Used pipette tips, 36 mm long, drop into this bin inside an enclosed robot: up to 192 a run, wet with sample. The user pulls it forward by hand, empties it and rinses it with water and ethanol.

It rests in a deck recess 126 mm front to back, 130 mm wide and 3 mm deep. Measure from the recess's rear left corner and the deck's top. Raised tips pass 62 mm above the deck. The shut door's inner face is 177 mm forward. An optical sensor below looks up at the floor 17 mm forward and 65 mm to the right, to see that the bin is there. A divider, 126 mm wide and 36 mm high, will be fixed across the inside.

The only load is the tips' weight. We build 200 a year.

Sample, water and ethanol call for stainless steel. I use 1 mm 304 sheet, laser cut and bent, with the corners welded shut so that it holds liquid. From 3 mm above the underside up, the rear wall and the front are 126 mm wide, so that they meet the sides. At 124 mm, their width at the floor's bends, they would stop 1 mm short of each side: a gap as wide as the sheet is thick, which welds badly and may leak. The weld has only the small reliefs at the floor's corners to fill, with filler rod.

The floor is 116 × 128 mm. That leaves 1 mm at each side of the recess and about 9 mm in front, so the bin can tilt forward as it comes out. The floor is plain over the sensor.

The rear wall is 50 mm high, and so are the sides for most of their length. They stand 47 mm above the deck, 15 mm under the passing tips. The front slopes out by 28 mm to a mouth 39 mm high, over which the tips slide when the bin is emptied. From there a lip runs 16 mm forward and turns down 8 mm, which gives the fingers a hold without a separate handle. It ends 162 mm forward, 15 mm short of the door.

The part in build123d (millimetres):

```python
"""Waste bin. Its walls step up behind the mouth.

x runs forward, y to the right and z up from the bin's underside. The recess's rear left corner lies at x = 353, y = 264, and the deck's top at z = 3.
"""

from build123d import *

UP = (0, 0, 1)
FRONT = (1, 0, 0)
RIGHT = (0, 1, 0)
SHEET = 1.5
BIN_X = (354, 470)
BIN_Y = (265, 393)
BIN_H = 38
BIN_WALL_H = 50
BIN_T = 1
BIN_STEP = 467
BIN_MOUTH = 498
BIN_LIP = 514


def beside(points, t):
    """The line that runs t to the left of points."""
    p = [Vector(*q) for q in points]
    left = [(b - a).normalized().rotate(Axis.Z, 90) for a, b in zip(p, p[1:])]
    return [tuple(q + (m + n) * (t / (1 + m.dot(n))))[:2] for q, m, n in zip(p, left[:1] + left, left + left[-1:])]


def outline(points, radii=()):
    """A polygon, with (corner, radius) rounded."""
    with BuildSketch() as shape:
        Polygon(*points, align=None)
        for corner, r in radii:
            fillet(shape.vertices().sort_by_distance((*corner, 0))[0], r)
    return shape.sketch


def slab(axis, face, span):
    """A face drawn across an axis (X: y, z; Y: x, z; Z: x, y), extruded over a span of that axis."""
    plane, way = {"X": (Plane.YZ, FRONT), "Y": (Plane.XZ, RIGHT), "Z": (Plane.XY, UP)}[axis]
    return Pos(Vector(way) * span[0]) * extrude(plane * face, amount=span[1] - span[0], dir=way, mode=Mode.PRIVATE)


def folded(axis, points, span, t=SHEET, inner=()):
    """Sheet that lies to the left of points, bent at each corner to an inner radius."""
    back, radii = beside(points, t), []
    for k, r in enumerate(inner or [t] * (len(points) - 2), 1):
        a, b, c = (Vector(*q) for q in points[k - 1:k + 2])
        outside = (b - a).cross(c - b).Z > 0
        radii += [(points[k], r + t * outside), (back[k], r + t * (not outside))]
    return slab(axis, outline([*points, *back[::-1]], radii), span)


(x0, x1), (y0, y1), t = BIN_X, BIN_Y, BIN_T
section = [(x0, BIN_WALL_H), (x0, 0), (x1, 0), (BIN_MOUTH, BIN_H), (BIN_LIP, BIN_H), (BIN_LIP, BIN_H - 8)]
lean = (BIN_MOUTH - x1) / BIN_H
with BuildPart() as tray:
    add(folded("Y", section, (y0 + t, y1 - t), t))  # rear wall and front meet the sides
    for span in ((y0 + t, y0 + 2 * t), (y1 - 2 * t, y1 - t)):  # reliefs, clear of the sides' bends
        add(slab("Y", outline([(x0, 0), (x1 + 3 * t, 0), (x1 + 3 * t, 3 * t), (x0, 3 * t)]), span), mode=Mode.SUBTRACT)
    add(folded("X", [(y0, BIN_H), (y0, 0), (y1, 0), (y1, BIN_H)], (x0 + 3 * t, x1 - 3 * t), t))
    for span in ((y0, y0 + t), (y1 - t, y1)):  # the corners are welded shut
        add(slab("Y", outline([(x0, 3 * t), (x1 + 3 * t * lean, 3 * t), (BIN_MOUTH, BIN_H), (BIN_STEP, BIN_WALL_H), (x0, BIN_WALL_H)]), span))

result = tray.part
```
